A small brushed motor turns at 16,500 rpm and stalls at 3.9 mN m; this pinion passes its torque to a plastic wheel with 62 teeth, module 0.25, pressure angle 20 degrees, on an axis 9.0 mm away. The wheel's teeth are 0.248 mm thick on the pitch circle, and the mesh needs 0.05 mm of backlash. Measured from the motor's face, the motor's boss ends at 0.7 mm, the wheel lies between 1.1 and 2.2 mm, the 1.5 mm shaft ends at 3.25 mm, and a roof stands at 3.5 mm. The hole around the pinion is 4.4 mm wide. Yearly need: 200,000, running in grease.

Centre distance and module fix ten teeth: 2 x 9.0 / 0.25 - 62 = 10. With so few, normal teeth would be weak at the root, so I make them 0.49 mm thick on the pitch circle. The wheel's thin teeth leave exactly that room, less 0.05 mm of backlash.

Brass C360 can be drawn to order as pinion rod, with these teeth already on it. Each piece is then only faced, drilled, chamfered, parted and reamed, which suits this volume better than cutting teeth one by one.

The bore is 1.48 mm, a 0.02 mm press on the shaft, and 0.3 mm of brass remains under the tooth roots. The length of 2.4 mm fills the shaft from 0.15 mm above the motor's boss to its end. That gives the press fit more length than the 1.1 mm mesh needs. A 0.1 mm chamfer starts the bore on the shaft.

The model, in FreeCAD:

```python
"""Motor pinion. z = 0 is its lower end, 0.85 mm above the motor's face."""

import math
import FreeCAD as App
import Part
from FreeCAD import Vector

# motor to the 62-tooth wheel
MODULE = 0.25
PRESSURE_ANGLE = 20
THICKNESS = 1.95
PINION_TEETH = 10
PINION_ABOVE = 1.48
PINION_UNDER = 0.37
PINION_H = 2.4
PINION_BORE_D = 1.48
PINION_LEAD_IN = 0.1


def polar(radius, degrees):
    return Vector(radius * math.cos(math.radians(degrees)), radius * math.sin(math.radians(degrees)), 0)


def teeth(thickness):
    """Involute teeth, one of them on +x; under the base circle a flank runs on toward the centre. Each root is one round, tangent to both flanks."""
    angle, radius, pitch = math.radians(PRESSURE_ANGLE), MODULE * PINION_TEETH / 2, 360 / PINION_TEETH
    base, foot, tip = radius * math.cos(angle), radius - MODULE * PINION_UNDER, radius + MODULE * PINION_ABOVE
    slope = lambda r: math.acos(min(base / r, 1))
    involute = lambda a: math.tan(a) - a
    half = lambda r: math.degrees(thickness / (2 * radius) + involute(angle) - involute(slope(r)))
    flank = [foot, *[base / math.cos(slope(foot) + (slope(tip) - slope(foot)) * f) for f in (0.35, 0.6, 0.82, 1)]]
    gap = math.radians(pitch / 2 - half(foot))
    root = foot * (math.cos(gap) - math.sin(gap) * math.tan(math.pi / 4 - (slope(foot) + gap) / 2))
    edges = []
    for at in (k * pitch for k in range(PINION_TEETH)):
        rising = [polar(r, at - half(r)) for r in flank]
        falling = [polar(r, at + half(r)) for r in reversed(flank)]
        run = [*rising, polar(tip, at), *falling, polar(root, at + pitch / 2), polar(foot, at + pitch - half(foot))]
        edges += [Part.Arc(*run[i:i + 3]).toShape() for i in range(0, len(run) - 2, 2)]
    return Part.Face(Part.Wire(edges))


gear = teeth(MODULE * THICKNESS).extrude(Vector(0, 0, PINION_H))
gear = gear.cut(Part.makeCylinder(PINION_BORE_D / 2, PINION_H))
bore_edges = [e for e in gear.Edges if len(e.Vertexes) == 1 and e.CenterOfMass.z < PINION_H / 4]
gear = gear.makeChamfer(PINION_LEAD_IN, bore_edges)

result = gear
Part.show(result)
```
